Each large joint of a robot arm is closed by a plastic cap, and this part seals the cap to its cast housing.
- The housing's rim is a Ø90 cylinder cut at 12°, which makes an oval of 90 x 92 mm outside. Its wall is 2.2 to 2.5 mm wide.
- The cap's edge is parallel to the rim and stands 1.0 mm off it once its three M3 screws are tight. A bead on the cap reaches 0.3 to 1.0 mm past the housing.
- The rim is as cast and coated, not machined.
- The cap comes off for service, and the seal should stay on the housing.
- IP54, 0 to 50 °C. Two in each arm, 6,000 a year.

Three screws in a plastic cap can't squeeze solid rubber evenly over a cast rim. Closed-cell foam yields to small errors under little force, and keeps water out of its pores.

I cut the ring flat from 1.5 mm sheet. In the 1.0 mm gap it loses a third of its height. Because the rim is flat, though slanted, a flat oval fits it without stretching: 91 x 93 mm outside and about 3.1 mm wide. It covers the whole wall and stands 0.5 mm past the housing, close to the edge of the cap's bead.

The sheet has adhesive on one side, so the gasket stays on the housing when the cap is lifted. A plain oval needs only a simple cutting die.

CAD program (CadQuery, mm):

```python
"""Large cap gasket."""

import math
import cadquery as cq

RIM_SLANT = 12
GASKET = 1.5
GASKET_WIDTH = 3.1
GASKET_PROUD = 0.5

dia = 90
r = dia / 2


def tan(angle):
    return math.tan(math.radians(angle))


def gasket_ovals(r):
    return [(r * math.hypot(1, tan(RIM_SLANT)), r) for r in (r + GASKET_PROUD, r + GASKET_PROUD - GASKET_WIDTH)]


outer, inner = gasket_ovals(r)
gasket = cq.Workplane("XY").ellipse(*outer).ellipse(*inner).extrude(GASKET)

result = gasket
```
